Behind a servo motor's stator, a shell has to house the rear coil end and a brake, and carry the bearing housing and power connector. Depths run back from the stator joint; positions are (across, up) from the axis.
- Stator: 95 mm square, centring bore 86 x 2 deep, 2.5 mm spring pin at (43.5, -25.8). Anaerobic flange sealant closes this joint and goes under the tie screws' heads.
- Four M5 tie screws at (42, 21), repeated every 90°, heads 8.5 x 5 seated at 52.2, 4.5 kN each.
- Coil end: to radius 39.9 and depth 22. Brake: 56 mm across from depth 25 to 54.5, 73 mm over its four ears, which lie at 45° and 50.5 to 54.5 deep; entering from behind.
- Bearing housing at 60.5: register 76 x 6 with O-ring; four M4 screws at (42, -25), repeated every 90°, reaching 8 mm in. It brings 126 N and 5 N m.
- Connector: seat 47 above the axis, centred 9.3 across at depth 16.65; M3 screws on a 22 mm square, 20 mm wire passage, sealed.
- M4 earth screw at (38, 0), depth 31.5.
- Motor's mounting screws: four M6 at its front flange, on a 100 mm circle at 45°; a key has to reach them past the shell.
- IP64. Yearly need: 20,000.

The shell is deep and full of bosses, which suits die casting in A380. Its room is round with four arms, so the walls between the corners stay near 4 mm, thinning to 1.8 mm outside the tie screws' channels, and the corners keep metal for the screws.

The tie screws run through tapered cored channels to a floor 4.7 mm thick. Their heads sit in pockets 8 mm deep, open to the side, so the die needs no loose cores. A bare 10.5 mm spot face under each head gives a firm seat and an earth path.

The 76 mm bore lets the brake pass and then locates the bearing housing. It is turned true to the front spigot within 0.04 mm. Under the connector the roof is kept more than 6 mm thick, because the M3 holes lie outside its seal and have to stay blind. A rib carries the earth screw's thread.

The model, in FreeCAD:

```python
"""Rear shield: X across, Y up, Z = 0 on the stator joint; depth runs toward -Z.

X_STACK, X_REAR and the first figure of POWER_AT are places along the motor, counted from the flange face
of the front shield, which lies before the stator and takes the tie screws' threads.
"""

import math
import FreeCAD as App
import Part
from FreeCAD import Vector

FRONT_L = 38
REAR_L = 60.5
SHEET = 0.35
SHEETS = 281
END_SHEET, END_SHEETS = 1, 2  # plain rings at each end of the stack, stiff enough to be tumbled
STACK_L = SHEETS * SHEET + 2 * END_SHEETS * END_SHEET  # stacked under pressure to this length within 0.2; the count of sheets gives way
X_STACK = -FRONT_L
X_REAR = X_STACK - STACK_L
REAR_W = 95.4
FLUTE_DEPTH, FLUTE_R, EDGE_R = 17.5, 8, 2  # the flutes let a key reach the mounting screws
REAR_DRAFT = 0.7
DEEP_DRAFT = 1.3
PIN_DRAFT = 2
BOSS_DRAFT = 1
SHUT_OFF = 3
STOCK, BORE_STOCK = 0.5, 0.35  # on the cast faces that are machined, and at the mouth of a cored bore
BREAK = 0.5  # lead-in chamfers
DIAGONALS = (45, 135, 225, 315)
FLANGE_W = 96
RECESS_DRAFT = 4
ROOM_R, ROOM_W, ARM_W, ARM_R, CAST_R = 41.3, 87.4, 52, 3, 1
SPIGOT_D, SPIGOT_H, SPIGOT_PLAY, SPIGOT_ARC = 86, 1.8, 0.06, 11
PIN_AT, PIN_BOSS_D, PIN_HOLE_DEPTH = (43.5, -25.8), 6, 6.5  # a spring pin clocks each shield and earths the stack to it
SPRING_PIN_D = 2.5
TIE_AT = (42, 21)
TIE_HOLE = 5.5
TIE_POCKET = (13, 5.5, 7, 8)  # side wall, floor under the screw's axis, corner radius, length
TIE_CHANNEL_R = 3.9
TIE_SEAT_D, TIE_SEAT_DEPTH = 10.5, 0.3  # bare spot face under each head, which also earths the front shield
TIE_GRIP = REAR_L - TIE_POCKET[3] - TIE_SEAT_DEPTH
HOUSING_SCREW_AT = (42, -25)
M4_THREAD = 9.5
PITCH = {3: 0.5, 4: 0.7, 5: 0.8, 6: 1}
DRILL_POINT = 140
REAR_ROOM_DEPTH, REAR_ROOF, CORNER_DEPTH, BAY = 55, 40.8, 47.5, (-21.5, 9.5)
REGISTER_D = 76
REGISTER_H = 6
EARTH_R = 38
EARTH_BOSS_D = 8
EARTH_DEPTH = 31.5
EARTH_THREAD = 7.5
POWER_AT = (-157, 9.3, 47)
PAD_W, PAD_R, WIRE_HOLE = 29, 3.5, 20
FOOT_SCREWS = 22
FOOT_THREAD, FOOT_DRILL_DEPTH, WIRE_HOLE_DEPTH = 4.3, 5.1, 9  # the threads are blind, as they lie outside the seal


def tan(degrees):
    return math.tan(math.radians(degrees))


def polar(radius, degrees):
    return radius * math.cos(math.radians(degrees)), radius * math.sin(math.radians(degrees))


def pinwheel(point, count=4):
    """A point and its images at even steps round the axis."""
    return [polar(math.hypot(*point), math.degrees(math.atan2(point[1], point[0])) + k * 360 / count) for k in range(count)]


def tap_drill(size):
    return round(size - PITCH[size], 1)


def drill_depth(size, thread):
    """Full-diameter depth under a blind thread."""
    return thread + 3 * PITCH[size]


def point_length(diameter):
    return diameter / 2 / tan(DRILL_POINT / 2)


TIE_HOLES = pinwheel(TIE_AT)
HOUSING_HOLES = pinwheel(HOUSING_SCREW_AT)
FOOT_HOLES = pinwheel((FOOT_SCREWS / 2, FOOT_SCREWS / 2))


def round_piece(points):
    """The round piece with the half section (radius, Z)."""
    section = Part.makePolygon([Vector(r, 0, z) for r, z in points + points[:1]])
    return Part.Face(section).revolve(Vector(0, 0, 0), Vector(0, 0, 1), 360)


def wire(arcs, z, grow=0):
    """A smooth outline at height z, grown outward by grow.

    arcs: (centre x, centre y, radius, first angle, last angle), counter-clockwise round the outline;
    hollow corners run clockwise. Straight lines join the arcs.
    """
    curves = []
    for x, y, radius, first, last in arcs:
        r = radius + grow if last > first else radius - grow
        points = []
        for angle in (first, (first + last) / 2, last):
            dx, dy = polar(r, angle)
            points.append(Vector(x + dx, y + dy, z))
        curves.append(points)
    edges = []
    for points, following in zip(curves, curves[1:] + curves[:1]):
        edges.append(Part.Arc(*points).toShape())
        if points[2].distanceToPoint(following[0]) > 1e-5:
            edges.append(Part.LineSegment(points[2], following[0]).toShape())
    return Part.Wire(edges)


def turned(arcs, turn):
    """The arcs turned about the axis."""
    c, s = polar(1, turn)
    return [(x * c - y * s, x * s + y * c, r, first + turn, last + turn) for x, y, r, first, last in arcs]


def rounded_rectangle(x, y, width, height, radius):
    """Arcs of a rounded rectangle centred on x, y."""
    dx, dy = width / 2 - radius, height / 2 - radius
    return [(x + dx, y + dy, radius, 0, 90), (x - dx, y + dy, radius, 90, 180),
            (x - dx, y - dy, radius, 180, 270), (x + dx, y - dy, radius, 270, 360)]


def drafted(arcs, start, end, angle):
    """The outline at Z = start, drawn to Z = end with draft; a negative angle widens it on the way."""
    return Part.makeLoft([wire(arcs, start), wire(arcs, end, -abs(end - start) * tan(angle))], True, True)


def round_floor(shape, z):
    """Fillet the edges of the floor at height z."""
    return shape.makeFillet(CAST_R, [e for e in shape.Edges if abs(e.CenterOfMass.z - z) < 1e-3])


def from_behind(shape, points, z):
    """Copies of a cutter, turned to run up from height z."""
    return [shape.transformed(App.Placement(Vector(x, y, z), App.Rotation(Vector(1, 0, 0), 180)).toMatrix()) for x, y in points]


def body_outline(width, flute_depth=FLUTE_DEPTH, flute_r=FLUTE_R):
    """The square with a round flute in each corner."""
    side, flute = width / 2, width / 2 - flute_depth
    corner = [(side - EDGE_R, flute - EDGE_R, EDGE_R, 0, 90),
              (flute + flute_r, flute + flute_r, flute_r, 270, 180),
              (flute - EDGE_R, side - EDGE_R, EDGE_R, 0, 90)]
    return [arc for turn in range(0, 360, 90) for arc in turned(corner, turn)]


def room_outline(roof=ROOM_W / 2):
    """A round room, opened into the four arms of the body; it ends above at roof."""
    y = ARM_W / 2 + ARM_R
    x = math.sqrt((ROOM_R + ARM_R) ** 2 - y ** 2)
    meet = math.degrees(math.atan2(y, x))
    arcs = []
    for turn in range(0, 360, 90):
        reach = roof if turn == 90 else ROOM_W / 2
        arm = [(x, -y, ARM_R, 180 - meet, 90),
               (reach - ARM_R, -ARM_W / 2 + ARM_R, ARM_R, -90, 0),
               (reach - ARM_R, ARM_W / 2 - ARM_R, ARM_R, 0, 90),
               (x, y, ARM_R, 270, 180 + meet),
               (0, 0, ROOM_R, meet, 90 - meet)]
        arcs += turned(arm, turn)
    return arcs


def corner_boss(screw, diameter):
    """Boss round a screw or pin, filled out into the corner of the room's arm."""
    return rounded_rectangle(screw[0] + diameter / 2, screw[1] + math.copysign(diameter / 2, screw[1]),
                             2 * diameter, 2 * diameter, diameter / 2)


def spigot_arcs():
    inset = SPIGOT_H * tan(RECESS_DRAFT)
    outer, inner = SPIGOT_D / 2 + STOCK, ROOM_R + 0.2
    base = Vector(0, 0, STOCK)
    ring = Part.makeCone(outer, outer - inset, SPIGOT_H, base).cut(Part.makeCone(inner, inner + inset, SPIGOT_H, base))
    arcs = []
    for turn in DIAGONALS:
        corners = [(0, 0), polar(SPIGOT_D, turn - SPIGOT_ARC / 2), polar(SPIGOT_D, turn + SPIGOT_ARC / 2), (0, 0)]
        sector = Part.Face(Part.makePolygon([Vector(x, y, STOCK) for x, y in corners]))
        # The slant outward gives both flanks their draft
        dx, dy = polar(inset / math.sin(math.radians(SPIGOT_ARC / 2)), turn)
        arcs.append(ring.common(sector.extrude(Vector(dx, dy, SPIGOT_H))))
    return arcs


def screw_pockets(screw, pocket, count=4):
    """The floors of the pockets that take the screw heads; each opens to a side and to a flute."""
    side, under, radius, _ = pocket
    floor = rounded_rectangle(screw[0] - under + FLUTE_DEPTH, math.copysign(side + FLUTE_DEPTH, screw[1]),
                              2 * FLUTE_DEPTH, 2 * FLUTE_DEPTH, radius)
    return [turned(floor, k * 360 / count) for k in range(count)]


def tapped_hole(size, thread, depth=None):
    """Cutter for a blind tapped hole that runs down from Z = 0; the thread is drawn at its major diameter."""
    core, depth = tap_drill(size) / 2, depth or drill_depth(size, thread)
    return round_piece([(0, 0), (size / 2, 0), (size / 2, -thread), (core, -thread), (core, -depth), (0, -depth - point_length(2 * core))])


def pin_hole():
    """Cutter for a spring pin's drilled hole, which runs down from Z = 0."""
    return round_piece([(0, 0), (SPRING_PIN_D / 2, 0), (SPRING_PIN_D / 2, -PIN_HOLE_DEPTH), (0, -PIN_HOLE_DEPTH - point_length(SPRING_PIN_D))])


def seat_plane(place, front):
    """The connector's seat on a casting whose front face is at x = front: its x runs across, its z points up."""
    x, y, height = place
    return App.Placement(Vector(y, height, x - front), App.Rotation(Vector(1, 0, 0), -90))


def connector_seat(place, front):
    """Cutters for a connector's milled seat, wire hole and four tapped holes."""
    pad = Part.Face(wire(rounded_rectangle(0, 0, PAD_W, PAD_W, PAD_R), 0))
    cutters = [pad.extrude(Vector(0, 0, 2 * STOCK)),
               Part.makeCylinder(WIRE_HOLE / 2, WIRE_HOLE_DEPTH, Vector(0, 0, -WIRE_HOLE_DEPTH))]
    foot = tapped_hole(3, FOOT_THREAD, FOOT_DRILL_DEPTH)
    cutters += [foot.translated(Vector(x, y, 0)) for x, y in FOOT_HOLES]
    seat = seat_plane(place, front).toMatrix()
    return [cutter.transformed(seat) for cutter in cutters]


def spigot_cut(face, way):
    """What is turned off a shield's joint face at Z = face; its spigot stands toward way."""
    r, top = (SPIGOT_D - SPIGOT_PLAY) / 2, face + way * SPIGOT_H
    return round_piece([(FLANGE_W, face), (r, face), (r, top - way * 0.3), (r - 0.3, top), (ROOM_R - 2, top), (ROOM_R - 2, top + way * 2), (FLANGE_W, top + way * 2)])


def register_core():
    """The rear shield's bore as cast."""
    radius, depth = REGISTER_D / 2 - BORE_STOCK, REAR_L + STOCK - CORNER_DEPTH
    return Part.makeCone(radius, radius - depth * tan(SHUT_OFF), depth, Vector(0, 0, -REAR_L - STOCK))


def rear_shield_casting():
    end, pocket_floor = -REAR_L - STOCK, -REAR_L + TIE_POCKET[3]
    casting = drafted(body_outline(REAR_W), STOCK, end, REAR_DRAFT)

    # Room for the rear coil ends and the brake; it reaches deeper between the corners, which bear the screws
    room = round_floor(drafted(room_outline(roof=REAR_ROOF), STOCK, -CORNER_DEPTH, DEEP_DRAFT), -CORNER_DEPTH)
    bays = []
    for turn in range(0, 360, 90):
        reach = (REAR_ROOF if turn == 90 else ROOM_W / 2) - 2.2
        bay = turned(rounded_rectangle(reach - 6, (BAY[0] + BAY[1]) / 2, 12, BAY[1] - BAY[0], 2), turn)
        bays.append(round_floor(drafted(bay, -CORNER_DEPTH, -REAR_ROOM_DEPTH, RECESS_DRAFT), -REAR_ROOM_DEPTH))
    room = room.fuse(bays)
    rib = [(EARTH_R + EARTH_BOSS_D, 0, EARTH_BOSS_D / 2, -90, 90), (EARTH_R, 0, EARTH_BOSS_D / 2, 90, 270)]  # for the earth screw
    room = room.cut(drafted(rib, -EARTH_DEPTH, end, -BOSS_DRAFT))
    room = room.cut(drafted(corner_boss(PIN_AT, PIN_BOSS_D), STOCK, end, -BOSS_DRAFT))
    casting = casting.cut(room)

    channel_l = CORNER_DEPTH + STOCK
    channels = [Part.makeCone(TIE_CHANNEL_R - channel_l * tan(DEEP_DRAFT), TIE_CHANNEL_R, channel_l, Vector(x, y, -CORNER_DEPTH))
                for x, y in TIE_HOLES]  # channels for the tie screws
    casting = casting.cut(channels)
    casting = casting.cut(register_core())
    casting = casting.fuse(spigot_arcs())
    casting = casting.cut([drafted(floor, pocket_floor, end, -PIN_DRAFT) for floor in screw_pockets(TIE_AT, TIE_POCKET)])
    return casting.removeSplitter()


bore = REGISTER_D / 2
shield = rear_shield_casting()
shield = shield.cut(spigot_cut(0, 1))
shield = shield.cut(round_piece([(0, -REAR_L - 2), (FLANGE_W, -REAR_L - 2), (FLANGE_W, -REAR_L), (bore + BREAK, -REAR_L), (bore, -REAR_L + 3 * BREAK),
                                 (bore, -REAR_L + REGISTER_H + 2), (0, -REAR_L + REGISTER_H + 2)]))
shield = shield.cut([Part.makeCylinder(TIE_HOLE / 2, TIE_GRIP, Vector(x, y, -TIE_GRIP)) for x, y in TIE_HOLES])
shield = shield.cut(from_behind(Part.makeCylinder(TIE_SEAT_D / 2, 2 * TIE_SEAT_DEPTH), TIE_HOLES, -TIE_GRIP))
shield = shield.cut(pin_hole().translated(Vector(*PIN_AT, 0)))
shield = shield.cut(from_behind(tapped_hole(4, M4_THREAD), HOUSING_HOLES, -REAR_L))
shield = shield.cut(tapped_hole(4, EARTH_THREAD).translated(Vector(EARTH_R, 0, -EARTH_DEPTH)))
shield = shield.cut(connector_seat(POWER_AT, X_REAR))

result = shield.removeSplitter()
Part.show(result)
```
